Datum: the motor's axis in its middle position, on the front face of the frame plate; x points away from the driven wheel, y up.
- Carries the travel motor of a cable dolly and lets the fitter tension its belt by moving the motor 3 mm either way along x.
- Motor: 50 mm across, four M4 threads on a 42 mm circle at 0, 90, 180 and 270 degrees, and a boss 19.8 mm across and 2 mm high. It reaches back through an opening in the frame, 58 x 52 mm.
- Frame holes for M4 bolts: (-32.3, 30), (26.7, 26.5), (-32.3, -29.5), (26.7, -29)
- The motor pulley's flange begins 4.2 mm in front of the frame's face.
- Load: 2.1 N m peak, and about 250 N of belt pull 13 mm in front of that face.
- 20 a year; outdoors.

This can stay a flat plate, cut by laser in one go, because all its features go straight through. The pulley's flange limits the thickness: 3 mm leaves 1.2 mm of air.

Tensioning is by four slots, 4.5 mm wide with 6 mm between their end centres, so the motor moves 3 mm each way while the bolts stay in the frame. The plate is 76 mm square and set 3 mm toward the wheel, because the bolts lie further out on that side. About 3 mm of metal remains beyond the slot ends. It also covers the frame's opening.

The belt pull tips the plate with 250 x 13 = 3,250 N mm. Over bolts 59 mm apart that is under 60 N, so 6061 sheet is ample. A 20 mm eye takes the motor's boss and centres it; the four screws only clamp. Black anodising protects it outdoors.

The model, in CadQuery:

```python
"""Motor plate."""

import math
import cadquery as cq


def sin(degrees):
    return math.sin(math.radians(degrees))


def cos(degrees):
    return math.cos(math.radians(degrees))


def polar(r, *angles):
    return [(r * cos(a), r * sin(a)) for a in angles]


CLEAR = {2: 2.4, 2.5: 2.9, 3: 3.4, 4: 4.5, 5: 5.5, 8: 8.2}
PLATE_T = 3
MOTOR_SCREWS = polar(21, 0, 90, 180, 270)
MOTOR_PLATE, MOTOR_PLATE_X, MOTOR_PLATE_EYE, BELT_TAKE_UP = 76, -3, 20, 3
MOTOR_PLATE_BOLTS = [(-32.3, 30), (26.7, 26.5), (-32.3, -29.5), (26.7, -29)]


def holes(body, places, d):
    """Holes at places, through the plate."""
    return body.cut(cq.Workplane("XY").pushPoints(places).circle(d / 2).extrude(PLATE_T))


CENTRE = [(0, 0)]

plate = (
    cq.Workplane("XY")
    .center(MOTOR_PLATE_X, 0)
    .rect(MOTOR_PLATE, MOTOR_PLATE)
    .extrude(PLATE_T)
    .edges("|Z")
    .fillet(6)
)
plate = plate.cut(  # the slots tension the belt
    cq.Workplane("XY")
    .pushPoints(MOTOR_PLATE_BOLTS)
    .slot2D(2 * BELT_TAKE_UP + CLEAR[4], CLEAR[4])
    .extrude(PLATE_T)
)
plate = holes(plate, CENTRE, MOTOR_PLATE_EYE)
plate = holes(plate, MOTOR_SCREWS, CLEAR[4])

result = plate
```
